- One cone of a variable V-belt pulley, fast to a steel hub. Datum: the flat centre on the belt side; heights run towards the back.
- Belt: 28° included angle, 12 mm deep. Its top runs between radius 62 and 106 mm. The opposite cone's centre comes within 0.4 mm of the datum.
- Hub: 59.96 mm register with a 1.5 mm root radius. The underside of its flange rises from 4.1 mm at radius 30 to 6.6 mm at radius 46.
- Six 5 mm rivets on a 75 mm circle; nothing may stand proud of the datum.
- A holding tool with three 5.5 mm pins on a 115 mm circle comes from the back.
- Metal must be available near the rim for balancing by drilling.
- 50 N m, and 2,500 N of side force over half a turn; 8,000 rpm; up to 110 °C.
- Room: radius 117 mm, 31 mm deep.
- Wanted: 20,000 a year, as light as practical.

At 20,000 a year a pressure die casting in A380 pays for its die and keeps the spinning mass low. Only the cone, register and flange seat are turned, and the rivet holes drilled.

The cone runs from radius 51 to 105 mm. Outside the raised band it thins to 2.8 mm at the rim; inside the band it has 5.2 mm of wall, measured along the axis. The hub's seat is higher than that wall, so a 1.4 mm pad rises under the flange and leaves 5.3 mm of aluminium at the rivets. A 1.4 mm chamfer at the bore clears the hub's root radius. The rivet holes are countersunk to 8.5 mm on the belt side.

A raised band between radius 86 and 97.5 gives about 8 mm of metal for balancing holes 2.5 mm deep. The two drilled here suit one casting; each sheave needs its own places.

Three hollow bosses, with 4° of draft, take the holding tool. Twelve low ribs run out to the band.

The model, in CadQuery:

```python
"""Fixed sheave."""

from math import radians, tan
import cadquery as cq

SHEAVE_R, CONE_ANGLE, LAND_R = 105, 14, 51  # 28 degree groove for a V-belt 28 wide and 12 deep
SLOPE = tan(radians(CONE_ANGLE))
WALL, LIP_T, LIP_ROUND = 5.2, 2.8, 1.2
RIM_Z = (SHEAVE_R - LAND_R) * SLOPE
LIP_Z = RIM_Z + LIP_T
BAND_IN_R, BAND_OUT_R, BAND_Z = 86, 97.5, LIP_Z + 2.2
DRAFT, CAST_ROUND, EDGE = 8, 1, 0.4
REGISTER_D = 60
TAPER_H = 2.5
CLEAR = 1.4
LIFT, RUN_OUT = 1.4, 0.7  # a low pad lifts the hub's flange, so that the fixed sheave has its full wall at the rivets
RIBS, RIB_D, RIB_H = 12, 3, 1.2
BOSSES, BOSS_CIRCLE_R, BOSS_D, BOSS_Z, BOSS_DRAFT = 3, 57.5, 11.4, BAND_Z - 1, 4
BOSS_HOLE_D, PAD_D, PAD_Z = 7.4, 15, 8.5
BALANCE_D, BALANCE_R, BALANCE_ANGLES = 7.5, 92, (176, 205)  # a balancing machine places these anew on each pulley
BALANCE_DEPTH, BOSS_FLOOR_Z = 2.5, 6.5  # depth of the balancing holes, height of the boss holes' floor
POINT = 0.3  # height of a 118 degree drill point, in diameters
RIVET_HOLE_D = 5.2
SINK_D = 8.5
FIXED_RIVETS, FIXED_RIVET_R, HUB_TURN = 6, 37.5, -4  # the hub is clocked a little off the ribs
FLANGE_D = 92


def corners(*points):
    """Selector of a sketch's vertices at these (r, z) points."""
    selectors = [cq.selectors.NearestToPointSelector((r, z, 0)) for r, z in points]
    chosen = selectors[0]
    for selector in selectors[1:]:
        chosen = chosen + selector
    return chosen


def turned(section):
    """Solid of revolution about Z from an (r, z) sketch."""
    return cq.Workplane("XZ").placeSketch(section).revolve(360, (0, 0, 0), (0, 1, 0))


def back_z(r):
    """Height of a sheave's conical back."""
    return WALL + (r - LAND_R) * SLOPE


def drilled(d, depth):
    """What a drill takes out below z = 0."""
    return (
        cq.Workplane("XZ")
        .polyline([(0, 1), (d / 2, 1), (d / 2, -depth), (0, -depth - d * POINT)])
        .close()
        .revolve(360, (0, 0, 0), (0, 1, 0))
    )


def sheave_body(flange_d, lift=0):
    """Cone, rim band, flange seat, register and countersunk rivet holes."""
    bore, lean, seat = REGISTER_D / 2, tan(radians(DRAFT)), WALL + lift
    root_r = BAND_IN_R - (BAND_Z - back_z(BAND_IN_R)) * lean
    inner_root, outer_root = (root_r, back_z(root_r)), (BAND_OUT_R + (BAND_Z - LIP_Z) * lean, LIP_Z)
    points = [
        (bore, 0), (LAND_R, 0), (SHEAVE_R, RIM_Z), (SHEAVE_R, LIP_Z), outer_root, (BAND_OUT_R, BAND_Z),
        (BAND_IN_R, BAND_Z), inner_root, (LAND_R, WALL), (flange_d / 2 + RUN_OUT, seat), (flange_d / 2, seat),
        (bore, seat - TAPER_H),
    ]
    section = (
        cq.Sketch()
        .polygon(points + points[:1])
        .vertices(corners(inner_root, outer_root)).fillet(CAST_ROUND).reset()
        .vertices(corners((SHEAVE_R, LIP_Z))).fillet(LIP_ROUND).reset()
        .vertices(corners((SHEAVE_R, RIM_Z))).chamfer(EDGE).reset()
        .vertices(corners((bore, 0))).chamfer(EDGE / 2).reset()
        .vertices(corners((bore, seat - TAPER_H))).chamfer(CLEAR).reset()
    )
    # the rivets are countersunk from the groove side, where the y axis is flipped
    groove_side = cq.Workplane(cq.Plane((0, 0, 0), (1, 0, 0), (0, 0, -1)))
    return (
        turned(section)
        .copyWorkplane(groove_side)
        .polarArray(FIXED_RIVET_R, -HUB_TURN, 360, FIXED_RIVETS)
        .cskHole(RIVET_HOLE_D, SINK_D, 90, depth=seat + 1)
    )


lean = tan(radians(BOSS_DRAFT))

# rib along the conical back, with a round inner end
rib_plane = cq.Plane((LAND_R, 0, WALL + RIB_H - RIB_D / 2), (SLOPE, 0, -1), (1, 0, SLOPE))
rib = (
    cq.Workplane(rib_plane)
    .circle(RIB_D / 2)
    .extrude(BAND_IN_R - LAND_R + RIB_D)
    .union(cq.Workplane(rib_plane).sphere(RIB_D / 2, angle1=-90, angle2=0))
)

foot = (BOSS_D / 2 + (BOSS_Z - PAD_Z) * lean, PAD_Z)
boss = turned(
    cq.Sketch()
    .polygon([(0, WALL - 1), (PAD_D / 2 + 1, WALL - 1), (PAD_D / 2, PAD_Z), foot, (BOSS_D / 2, BOSS_Z), (0, BOSS_Z),
              (0, WALL - 1)])
    .vertices(corners(foot, (PAD_D / 2, PAD_Z), (BOSS_D / 2, BOSS_Z)))
    .fillet(CAST_ROUND / 2)
    .reset()
)

floor = (BOSS_HOLE_D / 2 - (BOSS_Z - BOSS_FLOOR_Z) * lean, BOSS_FLOOR_Z)
core = turned(
    cq.Sketch()
    .polygon([(0, BOSS_FLOOR_Z), floor, (BOSS_HOLE_D / 2, BOSS_Z), (0, BOSS_Z), (0, BOSS_FLOOR_Z)])
    .vertices(corners(floor))
    .fillet(CAST_ROUND)
    .reset()
)

sheave = sheave_body(FLANGE_D, LIFT)
for i in range(RIBS):
    sheave = sheave.union(rib.rotate((0, 0, 0), (0, 0, 1), i * 360 / RIBS))

boss_angles = [90 + i * 360 / BOSSES for i in range(BOSSES)]
for angle in boss_angles:
    sheave = sheave.union(boss.translate((BOSS_CIRCLE_R, 0, 0)).rotate((0, 0, 0), (0, 0, 1), angle))
for angle in boss_angles:
    sheave = sheave.cut(core.translate((BOSS_CIRCLE_R, 0, 0)).rotate((0, 0, 0), (0, 0, 1), angle))

balance_hole = drilled(BALANCE_D, BALANCE_DEPTH).translate((BALANCE_R, 0, BAND_Z))
for angle in BALANCE_ANGLES:
    sheave = sheave.cut(balance_hole.rotate((0, 0, 0), (0, 0, 1), angle))

result = sheave
```
